Three of these, joined edge to edge into a tight ring, make the shell of a generator. Each spans 120°; 900 are needed a year. Radii are from the shaft axis, lengths from the rear joint face, angles from the segment's middle.

- Finished length 226 mm. An end plate centres in each end, on a spigot of 344 h6 x 4 mm.
- A steel stator core, 344.4 mm across and 140 long, is shrunk in from the front. Its rear face must stop at 48 mm.
- Two 8 m6 dowels at 20°, at 83 and 153 mm, pass into the core. Each takes 1.1 kN sideways.
- M12 tie bolts run through lengthwise on a radius of 183 mm, at 0 and ±40°.
- About 430 W enter each segment from the core. Most of it leaves into still air of 40 °C, the rest through the end plates; the shell may reach 155 °C.
- Nothing outside a radius of 213 mm.

The section is the same from end to end and has to conduct and shed heat, which suits extruded 6063. One die serves all three segments.

Eighteen fins, 20 mm tall, add 0.16 m² to the 0.09 m² of plain arc, with some 15 mm of air between their roots. The wall behind them is 18 mm thick, enough for the dowels to sit in.

The bolt channels come with the extrusion, each under a round rib. They are oblong, 22 mm round the ring and 13 across it, because the shrunk core stretches the ring and a flat hole disturbs that stress less than a round one. The web inside them is 4.5 mm.

Both edges carry 35° bevels from inside and outside, for a weld right through. The raw bore of 335 mm leaves stock for turning to 344 after welding. A land 4 mm wide is left at 339 mm as the core's stop. The dowel holes are 0.02 mm under size, to grip.

The model, in FreeCAD:

```python
"""Housing segment, about the shaft's axis Z, with its middle on +X. z = 0 is at half its length, so the rear joint face lies at z = -113."""

import FreeCAD as App
import Part
from FreeCAD import Vector
from math import cos, hypot, radians, sin, tan

HOUSING_LENGTH = 226
DRIVE_RIM, REAR_RIM = 18, 8
DRIVE_JOINT, REAR_JOINT = HOUSING_LENGTH / 2, -HOUSING_LENGTH / 2
DRIVE_FACE, REAR_FACE = DRIVE_JOINT + DRIVE_RIM, REAR_JOINT - REAR_RIM
MIDDLE = (DRIVE_FACE + REAR_FACE) / 2
LEAD_IN = 1
SEGMENTS, RIBS, FINS_A_BAY = 3, 9, 6
SEGMENT_ARC, RIB_PITCH, FIN_PITCH = 360 / SEGMENTS, 360 / RIBS, 6
FIN_ROOT_R, FIN_TIP_R = 190, 210
FIN_ROOT, FIN_TIP, FIN_FILLET, FIN_EDGE = 5, 2.5, 1.5, 1
RIB_D, RIB_TOP_R, RIB_VALLEY_R = 22, 211.5, 201
SEAM_LAND_R, SEAM_FILLET = 194, 6
SEAM_ROOT_R = (184, 187)
SEAM_BEVEL = 35
HOUSING_RAW_BORE, HOUSING_BORE, CORE_STOP_BORE, CORE_STOP = 335, 344, 339, 4
BOLT_R = 183
TIE_CHANNEL = (22, 13)
CORE_LENGTH = 140
CORE_BACK = MIDDLE - CORE_LENGTH / 2
PIN_D = 8
PIN_LENGTH = 22
PIN_ANGLE = RIB_PITCH / 2
PIN_OFFSETS = (-CORE_LENGTH / 4, CORE_LENGTH / 4)
PIN_FIT = 0.02


def polar(r, angle, z=0):
    return Vector(r * cos(radians(angle)), r * sin(radians(angle)), z)


def turned(shape, angle):
    return shape.rotated(Vector(0, 0, 0), Vector(0, 0, 1), angle)


def prism(wire):
    """A profile at the rear joint, drawn out to the housing's length."""
    return Part.Face(wire).extrude(Vector(0, 0, HOUSING_LENGTH))


def polygon(points):
    corners = [Vector(x, y, REAR_JOINT) for x, y in points]
    return Part.makePolygon(corners + corners[:1])


def half_section(points):
    """The outline of a round piece: (r, z), on the -X side."""
    corners = [Vector(-r, 0, z) for r, z in points]
    return Part.Face(Part.makePolygon(corners + corners[:1]))


def sector(r0, r1, start, end):
    inner = [polar(r0, a, REAR_JOINT) for a in (start, (start + end) / 2, end)]
    outer = [polar(r1, a, REAR_JOINT) for a in (end, (start + end) / 2, start)]
    return prism(Part.Wire([
        Part.Arc(*inner).toShape(),
        Part.LineSegment(inner[-1], outer[0]).toShape(),
        Part.Arc(*outer).toShape(),
        Part.LineSegment(outer[-1], inner[0]).toShape(),
    ]))


SEGMENT_RIBS = (-RIB_PITCH, 0, RIB_PITCH)


def seam_vee(root, mouth):
    """The groove of one side of a seam on +X, between two radii."""
    half = abs(mouth - root) * tan(radians(SEAM_BEVEL))
    return prism(polygon([(root, 0), (mouth, -half), (mouth, half)]))


def tie_channel():
    """The slot of one tie bolt on +X, long across the radius."""
    length, width = TIE_CHANNEL
    r, c = width / 2, (length - width) / 2
    z = REAR_JOINT
    a, b = Vector(BOLT_R - r, -c, z), Vector(BOLT_R - r, c, z)
    d, e = Vector(BOLT_R + r, c, z), Vector(BOLT_R + r, -c, z)
    return prism(Part.Wire([
        Part.LineSegment(a, b).toShape(),
        Part.Arc(b, Vector(BOLT_R, c + r, z), d).toShape(),
        Part.LineSegment(d, e).toShape(),
        Part.Arc(e, Vector(BOLT_R, -c - r, z), a).toShape(),
    ]))


def corners(shape, r):
    """The lengthwise edges at a radius, in order of Y."""
    edges = [e for e in shape.Edges
             if abs(e.CenterOfMass.z) < 0.001
             and abs(hypot(e.CenterOfMass.x, e.CenterOfMass.y) - r) < 0.001]
    return sorted(edges, key=lambda e: e.CenterOfMass.y)


def segment_extrusion():
    """The extrusion, about +X, with a tie bolt's channel under each rib. Both edges are bevelled for a double vee."""
    half = SEGMENT_ARC / 2
    beside_rib = (RIB_PITCH - (FINS_A_BAY - 1) * FIN_PITCH) / 2
    fins = [bay * RIB_PITCH + beside_rib + k * FIN_PITCH for bay in range(-2, 2) for k in range(FINS_A_BAY)]

    fin = prism(polygon([(FIN_ROOT_R - 1, -FIN_ROOT / 2), (FIN_TIP_R, -FIN_TIP / 2),
                         (FIN_TIP_R, FIN_TIP / 2), (FIN_ROOT_R - 1, FIN_ROOT / 2)]))
    fin = fin.makeFillet(FIN_EDGE, [e for e in fin.Edges
                                    if abs(e.CenterOfMass.z) < 0.001
                                    and abs(e.CenterOfMass.x - FIN_TIP_R) < 0.001])

    # The rib's seam line faces the axis, inside the wall
    rib = Part.makeCylinder(RIB_D / 2, HOUSING_LENGTH, Vector(RIB_D / 2 - RIB_TOP_R, 0, REAR_JOINT))

    pieces = [turned(fin, a) for a in fins if abs(a) < half]
    for a in SEGMENT_RIBS:
        pieces.append(sector(BOLT_R, RIB_VALLEY_R, a - beside_rib, a + beside_rib))
        pieces.append(turned(rib, a + 180))
    pieces.append(sector(BOLT_R, SEAM_LAND_R, -half, -half + FIN_PITCH / 2))
    pieces.append(sector(BOLT_R, SEAM_LAND_R, half - FIN_PITCH / 2, half))
    body = sector(HOUSING_RAW_BORE / 2, FIN_ROOT_R, -half, half).multiFuse(pieces).removeSplitter()

    body = body.makeFillet(FIN_FILLET, corners(body, FIN_ROOT_R)[1:-1] + corners(body, RIB_VALLEY_R))
    roots = corners(body, FIN_ROOT_R)
    body = body.makeFillet(SEAM_FILLET, [roots[0], roots[-1]])

    for a in (-half, half):
        body = body.cut(turned(seam_vee(SEAM_ROOT_R[0], HOUSING_RAW_BORE / 2 - 1), a))
        body = body.cut(turned(seam_vee(SEAM_ROOT_R[1], SEAM_LAND_R + 1), a))
    for a in SEGMENT_RIBS:
        body = body.cut(turned(tie_channel(), a))
    return body


def housing_bores():
    """(r, z) of the two bores, each from its mouth; the land between them is the core's stop."""
    bore = HOUSING_BORE / 2
    return [[(bore + LEAD_IN, mouth), (bore, mouth + way * LEAD_IN), (bore, floor)]
            for mouth, floor, way in ((DRIVE_JOINT, CORE_BACK, -1), (REAR_JOINT, CORE_BACK - CORE_STOP, 1))]


def pin_seats(r, angle, middle=0):
    """The mouths of one pair of dowel holes."""
    return [polar(r, angle, middle + z) for z in PIN_OFFSETS]


SHELL_PIN_SEATS = pin_seats(FIN_ROOT_R, PIN_ANGLE, MIDDLE)

segment = segment_extrusion()

drive_bore, rear_bore = housing_bores()
bores = half_section([
    (0, DRIVE_JOINT),
    *drive_bore,
    (CORE_STOP_BORE / 2, CORE_BACK),
    (CORE_STOP_BORE / 2, CORE_BACK - CORE_STOP),
    *reversed(rear_bore),
    (0, REAR_JOINT),
]).revolve(Vector(0, 0, 0), Vector(0, 0, 1), 360)
segment = segment.cut(bores)

for seat in SHELL_PIN_SEATS:
    segment = segment.cut(Part.makeCylinder((PIN_D - PIN_FIT) / 2, PIN_LENGTH, seat, polar(-1, PIN_ANGLE)))

result = segment.removeSplitter()
Part.show(result)
```
